Two antennas sit at the tail of our small drone, and one part should hold both. Datum: the deck's top, midway between two M2 holes that are 25.4 mm apart. The deck is 2.5 mm thick and ends 4 mm behind the datum. The screws are 8 mm long, with lock nuts 2.2 mm high below.

The video antenna has a cap with a 7.5 mm seat. Under this is a rubber stem, 3 mm thick and 10 mm long, then a thin lead with a 2 × 2 mm plug that must be threaded through. The cap should lean back 45 degrees, with its seat at least 20 mm above the deck.

The receiver's T antenna lies crosswise, 9.8 mm behind the datum and 0.5 mm above the deck. Its middle is 3 mm thick and 10 mm long, and the lead leaves it at the centre. The propeller guard's rim is 7 mm below the deck.

Both antennas must come out by hand. Expect crashes; 50 a year.

The plug is the awkward item: it must pass a hole that afterwards grips a 3 mm stem. A 3.4 mm bore lets its 2.8 mm diagonal through. Four ribs in the bore's last 6 mm leave 2.6 mm between them. The plug's corners pass between the ribs, which then squeeze the soft stem by 0.4 mm.

The foot is 2.8 mm thick, so an 8 mm screw has 8 − 2.8 − 2.5 = 2.7 mm left for the 2.2 mm lock nut. From it rises a 6.5 mm post with a flared root. At 14 mm it bends back by 45 degrees into an 11.5 mm socket, which widens to the cap's 7.5 mm and puts the seat 22 mm above the deck.

Two clips behind the post hold the T antenna. Their 2.4 mm mouths snap over its 3 mm middle, and the lead leaves through the 2 mm gap between them.

PA12 is springy enough for ribs and clips. It is printed upright from powder, which runs out of the open bore.

The model, in CadQuery:

```python
"""Antenna mount. Origin: under the foot, between its two screws."""

import cadquery as cq

PLATE_TOP = 25
M2_CLEAR = 2.2
LEAD_IN = 0.3  # at the mouth of the antenna's socket
FOOT_X, FOOT_Y, FOOT_R, FOOT_T = 12.7, 48, 3.8, 2.8
POST_Y, POST_D, POST_H = 53, 6.5, 14
FLARE_ROWS = [(0, 5.6, 4.2, -1.1), (1.5, 4.2, 3.6, -0.5), (5, 3, 3, 0)]  # the post's root: height, half width, half depth, middle
SOCKET_D, SOCKET_L, ANTENNA_LEAN = 7.5, 11.5, 45
SOCKET_BORE, GRIP_D, GRIP_W, GRIP_L = 3.4, 2.6, 1, 6  # the U.FL plug (2 x 2) passes between four ribs, which then grip the stem
DIPOLE_Y = 57.8
DIPOLE_Z = 25.5
DIPOLE_HUB_D, CLIP_L, CLIP_D, CLIP_MOUTH, CLIP_GAP = 3, 10, 5.8, 2.4, 2

back, clip = POST_Y - FOOT_Y, (DIPOLE_Y - FOOT_Y, DIPOLE_Z - PLATE_TOP)
knee = cq.Workplane(cq.Plane(cq.Location((0, back, POST_H), (-ANTENNA_LEAN, 0, 0))))
mouth = knee.workplane(offset=SOCKET_L)

foot = (
    cq.Workplane("XY")
    .moveTo(-FOOT_X, -FOOT_R)
    .lineTo(FOOT_X, -FOOT_R)
    .threePointArc((FOOT_X + FOOT_R, 0), (FOOT_X, FOOT_R))
    .lineTo(CLIP_L / 2, back + POST_D / 2)
    .lineTo(-CLIP_L / 2, back + POST_D / 2)
    .lineTo(-FOOT_X, FOOT_R)
    .threePointArc((-FOOT_X - FOOT_R, 0), (-FOOT_X, -FOOT_R))
    .close()
    .pushPoints([(-FOOT_X, 0), (FOOT_X, 0)])
    .circle(M2_CLEAR / 2)
    .extrude(FOOT_T)
)
post = cq.Workplane("XY", origin=(0, back, 0)).circle(POST_D / 2).extrude(POST_H)
flare = cq.Solid.makeLoft(
    [
        cq.Workplane("XY", origin=(0, back + middle, FOOT_T + height)).ellipse(half_width, half_depth).val()
        for height, half_width, half_depth, middle in FLARE_ROWS
    ]
)
socket = cq.Solid.makeCone(POST_D / 2, SOCKET_D / 2, SOCKET_L, knee.plane.origin, knee.plane.zDir)

mount = (
    foot.union(post)
    .union(flare)
    .union(knee.sphere(POST_D / 2))
    .union(socket)
    .cut(mouth.circle(SOCKET_BORE / 2).extrude(-2 * SOCKET_L))
    # four ribs
    .union(mouth.rect(SOCKET_BORE + GRIP_W, GRIP_W).extrude(-GRIP_L))
    .union(mouth.rect(GRIP_W, SOCKET_BORE + GRIP_W).extrude(-GRIP_L))
    .copyWorkplane(mouth)
    .cskHole(GRIP_D, SOCKET_BORE + 2 * LEAD_IN, 60, GRIP_L)
)

# two clips for the T antenna, whose lead passes between them
clip_centre = cq.Workplane("XY", origin=(0, *clip))
clips = (
    cq.Workplane("YZ", origin=(-CLIP_L / 2, *clip))
    .circle(CLIP_D / 2)
    .circle(DIPOLE_HUB_D / 2)
    .extrude(CLIP_L)
    .cut(clip_centre.box(CLIP_L, CLIP_D, CLIP_MOUTH, centered=(True, False, True)))
    .cut(clip_centre.box(CLIP_GAP, 2 * CLIP_D, 2 * CLIP_D))
)

result = mount.union(clips)
```
